- Joins the end of a horizontal crossbar to a tower wall. The bar ties two towers together and carries the patient's handrail.
- Datum: the bar's axis.
- Bar: steel box section, 80 x 80 x 8 mm, square to the wall.
- Wall: flat steel, 10 mm thick, with four M8 threads at 70 mm before and behind the axis and 40 mm above and below it. They are reached only from the bar's side.
- Worst load at one end, from 1000 N on the handrail: 800 N down, 170 N m of twist about the bar, and 135 N m of bending.
- The bar comes off for transport.
- 40 a year, indoors.

The flange is welded to a steel box section, so it is S235 plate, laser-cut with its four holes in one pass.

At 180 x 112 mm it covers the bolt pattern with 16 to 20 mm of edge. The bolts lie beside the bar. A 13 mm socket head there leaves 23 mm to the bar's face, which is room for the weld and a key.

Twist gives each bolt 170 / (4 x 0.081) = 525 N across its axis, and the weight adds 200. Bending pulls about 135 / 0.08 / 2 = 840 N on each bolt of the upper pair. On the 30 mm from bolt to bar that is 25 N m; over half the flange's height, 56 x 8 mm, it makes 42 MPa. Eight millimetres is therefore enough, and it matches the bar's wall for welding. The holes are 9 mm, so that the bar can be lined up between two towers. The corners have an 8 mm radius.

The model, in build123d:

```python
"""Crossbar flange. The bar's axis runs along x at y = 205, z = 1365; the bar is welded on at x = 0, and the face at x = 8 meets the wall."""

from build123d import *

CUT = Mode.SUBTRACT


def grid(us, vs):
    return [(u, v) for u in us for v in vs]


def both(offset, middle=0):
    return (middle - offset, middle + offset)


CLEAR = {3: 3.4, 4: 4.5, 5: 5.5, 6: 6.6, 8: 9, 10: 11, 12: 13.5}  # ISO 273 medium
CROSSBAR_AT = (205, 1365)
CROSSBAR_FLANGE_T = 8
CROSSBAR_BOLTS = grid(both(70, CROSSBAR_AT[0]), both(40, CROSSBAR_AT[1]))


def span(us, vs, radius=0, mode=Mode.ADD):
    """A rectangle between two pairs of limits."""
    with Locations((sum(us) / 2, sum(vs) / 2)):
        if radius:
            RectangleRounded(abs(us[1] - us[0]), abs(vs[1] - vs[0]), radius, mode=mode)
        else:
            Rectangle(abs(us[1] - us[0]), abs(vs[1] - vs[0]), mode=mode)


def discs(points, d, mode=Mode.ADD):
    with Locations(*points):
        Circle(d / 2, mode=mode)


with BuildPart() as flange:
    with BuildSketch(Plane.YZ):
        span(both(90, CROSSBAR_AT[0]), both(56, CROSSBAR_AT[1]), 8)
        discs(CROSSBAR_BOLTS, CLEAR[8], CUT)
    extrude(amount=CROSSBAR_FLANGE_T)

result = flange.part
```
